A welding table's top box needs one rib across its middle, directly over two legs, and 200 of them a year. From the rib's mid-length and the box's underside: the leg axes are at ±457.2 mm, and each 63.5 mm square leg can push up with 9.7 kN through a 10 mm plate that lies flush with the underside from ±311 mm out to the side walls. Those walls' inner faces are at ±599.6 mm, with slots 10.35 mm wide and 25 mm high at heights of 22.2 and 120.2 mm. The top plate rests at 142.4 mm and has slots 38.5 × 10.35 mm at 0 and ±304.8 mm, where 10 mm lengthwise ribs also cross, solid below 70.7 mm. Hands and clamp posts must still pass from bay to bay, and stress must stay below half of yield.

The leg's push arrives at the middle of a bay, just where an opening for hands would go. The rib is relieved by 10 mm to stand on the leg plate, so a full window of 229 × 92 mm would leave a strip only 15 mm deep under it. Alone, that strip would see about 720 N/mm² (FL/8 over bh²/6).

A post 50 mm wide therefore stands over each leg, with a window of 89.5 × 92 mm on either side. Its 500 mm² carries 9.7 kN at 19 N/mm². The two inner bays keep the full window.

The rib is laser cut from 10 mm S355. Slots 10.35 mm wide open downward and reach 71.7 mm, 1 mm clear of the crossing ribs. Tabs 9 mm high locate the top, whose weight rests on the straight edge beside them.

CAD program (build123d, mm):

```python
"""Middle rib."""

from build123d import *

IN = 25.4
WIDTH = 48 * IN
BOX_DEPTH = 6 * IN
PLATE = 10  # top, aprons, ribs, mounting and end plates: levelled coil plate within 0.3, the stock nearest 3/8 in
BAY = 12 * IN  # rib pitch
PLAY, STOCK_PLAY = 0.5, 0.35  # of a tab in its slot: between cut edges, and across the plate
LEAD_IN = 1.5  # chamfers on the tabs' tips and at the mouths of the crossing slots
TOP_TAB = 38  # tabs of aprons and ribs in the top
TAB_SINK = 1  # tabs end under the working faces
END_TAB, END_TAB_SPAN = 19, 98  # tabs of the ribs in the aprons, and corner fingers
WELD_POCKET = 7  # in the tip of each rib tab in the aprons
WINDOW_L, WINDOW_H, WINDOW_R = 229, 92, 19  # clamp windows in the ribs
POST_W = 50  # of the middle rib, over each middle leg
MOUNT_TAB = 10 * IN
LUG_W, ROOT_GAP = 19, 1  # a mounting plate's lugs bear in notches of the ribs, and its edges stand clear for the weld
BAYS_Y = round(WIDTH / BAY)
WEB = BOX_DEPTH - PLATE  # height of aprons and ribs
SLOT = PLATE + STOCK_PLAY
TAB_H = PLATE - TAB_SINK
LEG_Y = (WIDTH - BAY) / 2
LUG_SPAN = MOUNT_TAB - LUG_W


def tab(length, width):
    """A tab with lead-ins at its corners, about its middle; its root is sunk in the plate."""
    with BuildSketch() as face:
        Rectangle(length, width)
        chamfer(face.vertices(), LEAD_IN)
    return face.sketch


def rib_face(bays, slotted_edge, leg_bays):
    """A rib about its middle; its half-depth slots open at the upper (1) or lower (-1) edge, and it is notched in the legs' bays."""
    span = bays * BAY - 2 * PLATE
    mouth = WEB / 2 + TAB_H if slotted_edge > 0 else -WEB / 2
    with BuildSketch() as face:
        Rectangle(span, WEB)
        with Locations((0, WEB / 2)), GridLocations(BAY, 0, bays - 1, 1):
            add(tab(TOP_TAB, 2 * TAB_H))
        with GridLocations(span, END_TAB_SPAN, 2, 2):
            add(tab(2 * TAB_H, END_TAB))
        with GridLocations(span + 2 * TAB_H, END_TAB_SPAN, 2, 2):
            SlotOverall(2 * WELD_POCKET, WELD_POCKET, mode=Mode.SUBTRACT)
        with Locations((0, slotted_edge * WEB)), GridLocations(BAY, 0, bays - 1, 1):  # crossing slots
            Rectangle(SLOT, 2 * (WEB + PLAY), mode=Mode.SUBTRACT)
        with Locations((0, mouth)), GridLocations(BAY, 0, bays - 1, 1):  # their flared mouths
            RegularPolygon(SLOT / 2 + LEAD_IN, 4, mode=Mode.SUBTRACT)
        with Locations(*[(side * x, -WEB / 2) for x in leg_bays for side in (-1, 1)]), GridLocations(LUG_SPAN, 0, 2, 1):
            Rectangle(LUG_W + 2 * ROOT_GAP, 2 * PLATE, mode=Mode.SUBTRACT)
        with GridLocations(BAY, 0, bays, 1):
            RectangleRounded(WINDOW_L, WINDOW_H, WINDOW_R, mode=Mode.SUBTRACT)
    return face.sketch


with BuildPart() as rib:
    with BuildSketch():
        add(rib_face(BAYS_Y, -1, [LEG_Y]))
        with GridLocations(2 * LEG_Y, 0, 2, 1):  # a post divides the window over each leg
            Rectangle(WINDOW_L, WINDOW_H)
            with GridLocations((WINDOW_L + POST_W) / 2, 0, 2, 1):
                RectangleRounded((WINDOW_L - POST_W) / 2, WINDOW_H, WINDOW_R, mode=Mode.SUBTRACT)
        with Locations((0, -WEB / 2)), GridLocations(WIDTH, 0, 2, 1):  # it stands on the middle plates
            Rectangle(2 * BAY, 2 * PLATE, mode=Mode.SUBTRACT)
    extrude(amount=PLATE)

result = rib.part
```
